- Side cover of a robot cell's cabinet, which also carries the operator's controls.
- Datum: middle of the cell's depth, and the frame's underside. The frame is 786 deep and 750 high to the table.
- Front and rear covers end 38.5 mm in from the frame's side face; the cover must close both corners up to them.
- M5 threads in the frame: 373 to front and rear and at the middle, at heights 20 and 730; only the outer two at 375.
- A switch box, 300 x 220 inside, joins it from behind, centred 60 to the rear at height 555.
- An emergency stop for a 22 mm hole goes 170 to the front at height 680; it is struck hard by hand.
- 60 a year.

One sheet can close the side and both corners if it wraps round them. It is DC01, 1.5 thick, laser cut with all its openings and then folded twice. Steel also lets the switch box be welded on before powder coating.

Inside the folds it measures 787, which is 0.5 more than the frame at each end. Powder on both inner faces takes about 0.15, and the folded width can be 0.5 under, so a cover of the frame's own 786 could be 0.65 too tight and bind. At 787 there is still 0.35 of play. The flanges stand about 0.5 proud of the next covers for it. Each flange reaches 38 round the corner and stops 0.5 short of the next cover, so the seam lies on the post's face and not on the corner. When the stop is struck, the frame's top rail backs the panel, as its lower edge is only 30 above the stop's centre; the flanges are too far away to help.

The window is 290 x 210, 5 less than the box on every side. That lip hides the box's edges and gives the weld somewhere to sit. The stop has a 22.5 hole, and eight 6 mm holes take the M5 screws with some adjustment. The height of 751.5 leaves 0.5 under the table.

The model, in build123d:

```python
"""Left side, lying with its outside up: x runs to the front, and y up the cabinet.
The origin is the middle of the inside face, 373.75 above the frame's underside. TRAY_AT and STOP_AT count to the rear and from the floor, which is 105 below the frame."""

from build123d import *

PROFILE = 40
HALF = PROFILE / 2
FRAME_Z, FRAME_H = 105, 750  # cabinet frame: underside and height
WIDTH_RAIL, DEPTH_RAIL = 826, 706
FRAME_X, FRAME_Y = WIDTH_RAIL / 2 + 2 * PROFILE, DEPTH_RAIL / 2 + PROFILE
FRAME_TOP = FRAME_Z + FRAME_H
LOW_Z, MID_Z, HIGH_Z = FRAME_Z + HALF, FRAME_Z + FRAME_H / 2, FRAME_TOP - HALF
SHEET, SHEET_HOLE, SHEET_GAP = 1.5, 6, 0.5
SHEET_Z = FRAME_Z - 2  # lower edge of the cabinet sheets
SHEET_H = FRAME_TOP - SHEET_GAP - SHEET_Z
SEAM_X = 455  # the side sheets fold round the corners to here
FOLD_PLAY = 0.5  # between frame and flange at each end, for powder and the folding tolerance
TRAY_AT = (60, 660)
TRAY_W = 300
TRAY_H = 220
TRAY_LAP = 5
BUTTON_HOLE = 22.5
STOP_AT = (-170, 785)  # stands out from the left sheet, just under the table's edge
Z = Vector(0, 0, 1)
SIDE_SLOT_Y = FRAME_Y - HALF
SHEET_MID = SHEET_Z + SHEET_H / 2


def eight_holes(half):
    return [(x, z - SHEET_MID) for z in (LOW_Z, MID_Z, HIGH_Z) for x in (-half, 0, half) if x or z != MID_Z]


SIDE_HOLES = eight_holes(SIDE_SLOT_Y)


def bent_section(points, thickness=SHEET):
    """The section of a bent strip whose inside runs through the points, turning left; the inner radius is one thickness."""
    points = [Vector(p) for p in points]
    ways = [(b - a).normalized().cross(Z) for a, b in zip(points, points[1:])]
    outside = [p + shift * thickness for p, shift in zip(points, [ways[0], *(a + b for a, b in zip(ways, ways[1:])), ways[-1]])]
    with BuildSketch() as strip:
        Polygon(*outside, *reversed(points), align=None)
        for corners, radius in ((points[1:-1], thickness), (outside[1:-1], 2 * thickness)):
            fillet([v for v in strip.vertices() if any((Vector(v) - c).length < 0.01 for c in corners)], radius)
    return strip.sketch


def side_openings(window):
    with BuildSketch() as openings:
        with Locations(*SIDE_HOLES):
            Circle(SHEET_HOLE / 2)
        if window:
            with Locations((-TRAY_AT[0], TRAY_AT[1] - SHEET_MID)):
                RectangleRounded(TRAY_W - 2 * TRAY_LAP, TRAY_H - 2 * TRAY_LAP, 5)
            with Locations((-STOP_AT[0], STOP_AT[1] - SHEET_MID)):
                Circle(BUTTON_HOLE / 2)
    return openings.sketch


window = True

fold, half = FRAME_X - SEAM_X, FRAME_Y + FOLD_PLAY
with BuildPart() as side:
    with BuildSketch(Plane.XZ):
        add(bent_section([(half, -fold), (half, 0), (-half, 0), (-half, -fold)]))
    extrude(amount=SHEET_H / 2, both=True)
    extrude(side_openings(window), amount=SHEET, dir=Z, mode=Mode.SUBTRACT)

result = side.part
```
